A motion platform for test benches takes its data and power leads through one panel, which closes a recess 108 mm wide and 22 mm high in the rim of its base. Measured from the panel's centre, the base offers M3 threads 48.5 mm to each side; behind the panel is a cavity reaching 44 mm to each side and 8.5 mm up, with solid metal beyond. The panel must carry a size 5 D-sub, whose rear shell is 55.3 × 13.6 mm and whose M3 jack posts stand 61.1 mm apart, and an M12 power inlet with a rear nut 15 mm across flats. Plugs are pushed in and pulled out by hand in a dry laboratory, and 60 panels are needed a year.

Two connectors must share 88 mm of cavity. I set the D-sub 11.5 mm to one side of centre and the inlet 34.5 mm to the other, which leaves the inlet's nut 0.8 mm inside the cavity at its corner. Upward there is less room: the nut's corners reach 8.66 mm from its centre and the cavity only 8.5 mm, so with a corner on top the nut fouls the base by 0.16 mm and the panel won't seat. The nut must be held with a flat on top, where it clears by 1 mm, while the inlet is tightened from the front.

The panel is flat 304 stainless, laser cut, so all openings come in one set-up and need no plating. At 3 mm it gives the jack posts six pitches of M3 thread. Its upper edge and ends bear on the base when a plug is pushed in.

The D-sub opening is 56.3 × 14.6 mm, 0.5 mm clear of the shell on every side. With the standard post spacing that leaves only 0.9 mm of metal between thread and opening, so the posts must not be overtightened. The outline, 107 × 21 mm, has 0.5 mm of room all round.

The model, in OpenSCAD:

```openscad
// Connector panel, lying on its inner face: x runs along the recess (the sizes named _Y), y is up and z points out of the base.

$fn = 96;

CLEARANCE = 3.4;  // M3
LOBE_W = 108;
PANEL_T = 3;
PANEL_H = 21;
PANEL_SCREW_Y = 48.5;
DSUB_Y = -11.5;
DSUB_SCREWS = 61.1;
DSUB_CUTOUT = [56.3, 14.6];
INLET_Y = 34.5;
INLET_HOLE = 12.5;
SIDES = [1, -1];

module rounded_rectangle(size, r) {
    offset(r = r)
        square([size[0] - 2 * r, size[1] - 2 * r], center = true);
}

module panel() {
    linear_extrude(height = PANEL_T)
        difference() {
            rounded_rectangle([LOBE_W - 1, PANEL_H], 2);
            translate([DSUB_Y, 0])
                rounded_rectangle(DSUB_CUTOUT, 2);
            translate([INLET_Y, 0])
                circle(d = INLET_HOLE);
            for (side = SIDES) {
                translate([side * PANEL_SCREW_Y, 0])
                    circle(d = CLEARANCE);
                translate([DSUB_Y + side * DSUB_SCREWS / 2, 0])
                    circle(d = 3);  // M3
            }
        }
}

panel();
```
